A floor grinder carries a swinging weight on each side, to press its tools down or relieve them. This arm holds one weight. Measure from the pivot axis, with x along the arm.

- Pivot: a flanged bush, 23 mm outside and 20 mm long in the arm, on a 20 mm pin.
- Weight: a 12 kg casting, its centre of mass at x = 380 mm. Two M12 screws enter it at x = 310 and 480 mm, y = 8 mm.
- Locking: a hand-pulled index plunger, M20 × 1.5, at 70 mm radius and 40°.
- End stop: a dog-point screw, M20 × 1.5, at 42 mm radius and 130°.
- Both engage a fixed plate 1.5 mm from the arm's face. Lock nuts set their depth.
- Swing: 150°, by hand, outdoors in dust and slurry.
- 600 a year.

Strength hardly matters here. The casting gives 12 × 9.81 × 0.38 = 45 N m at the pivot. The threads and the bush decide the thickness: 20 mm gives the M20 screws one diameter of thread and supports the bush over its full length.

Mild steel S235 plate is enough. It is plasma-cut to outline and its edges are chamfered, then the bush seat is reamed and the two M20 holes are tapped in one jig, which holds their positions about the pivot. The weight's screws pass through 13.5 mm clearance holes.

The plate is 137 mm high round the pivot, where three holes lie close together, and tapers to 56 mm at the tip. Large corner radii leave no sharp points in the outline, but they do nothing for the edges along both faces. Left square, plasma-cut plate can cut the hand that swings the arm, so these edges have a 1 mm chamfer all round the outline. At about 8 kg the arm adds usefully to the weight that it carries, so there is no reason to lighten it. Powder coat protects it.

The part in FreeCAD (millimetres):

```python
"""Weight arm."""

import math
import FreeCAD as App
import Part
from FreeCAD import Vector

CLEAR = {3: 3.4, 4: 4.5, 5: 5.5, 6: 6.6, 8: 9, 10: 11, 12: 13.5, 16: 17.5}
LINK_T = 20
BUSH_D = 23
WEIGHT_INDEX, WEIGHT_STOP = (70, 40), (42, 130)  # radius and angle about the pivot
WEIGHT_AT = (390, 8)
WEIGHT_L = 340
WEIGHT_SCREWS = (-80, 90)


def polar(r, angle):
    return r * math.cos(math.radians(angle)), r * math.sin(math.radians(angle))


def outline(corners):
    """A face from corners (x, y, radius), each rounded by its radius."""
    points = [Vector(x, y, 0) for x, y, radius in corners]
    arcs = []
    for i, corner in enumerate(points):
        radius = corners[i][2]
        before = (points[i - 1] - corner).normalize()
        after = (points[(i + 1) % len(points)] - corner).normalize()
        half = before.getAngle(after) / 2
        setback = radius / math.tan(half)
        middle = (before + after).normalize() * (radius / math.sin(half) - radius)
        arcs.append(Part.Arc(corner + before * setback, corner + middle, corner + after * setback).toShape())
    edges = []
    for i, arc in enumerate(arcs):
        start = arcs[i - 1].Vertexes[-1].Point
        edges += [Part.LineSegment(start, arc.Vertexes[0].Point).toShape(), arc]
    return Part.Face(Part.Wire(edges))


ARM_SCREWS = [(WEIGHT_AT[0] + x, WEIGHT_AT[1]) for x in WEIGHT_SCREWS]

end = WEIGHT_AT[0] + WEIGHT_L / 2 - 25
edge = [(-62, -62, 45), (85, -62, 80), (230, -32, 100), (end, -20, 18), (end, 36, 18), (230, 48, 100), (65, 76, 40), (-62, 62, 45)]
arm = outline(edge).extrude(Vector(0, 0, LINK_T))
rims = [e for e in arm.Edges if abs(e.CenterOfMass.z - LINK_T / 2) > LINK_T / 4]
arm = arm.makeChamfer(1, rims)  # the arm is swung by hand
for places, d in (([(0, 0)], BUSH_D), ([polar(*WEIGHT_INDEX), polar(*WEIGHT_STOP)], 20), (ARM_SCREWS, CLEAR[12])):
    for x, y in places:
        arm = arm.cut(Part.makeCylinder(d / 2, LINK_T + 2, Vector(x, y, -1)))

result = arm
Part.show(result)
```
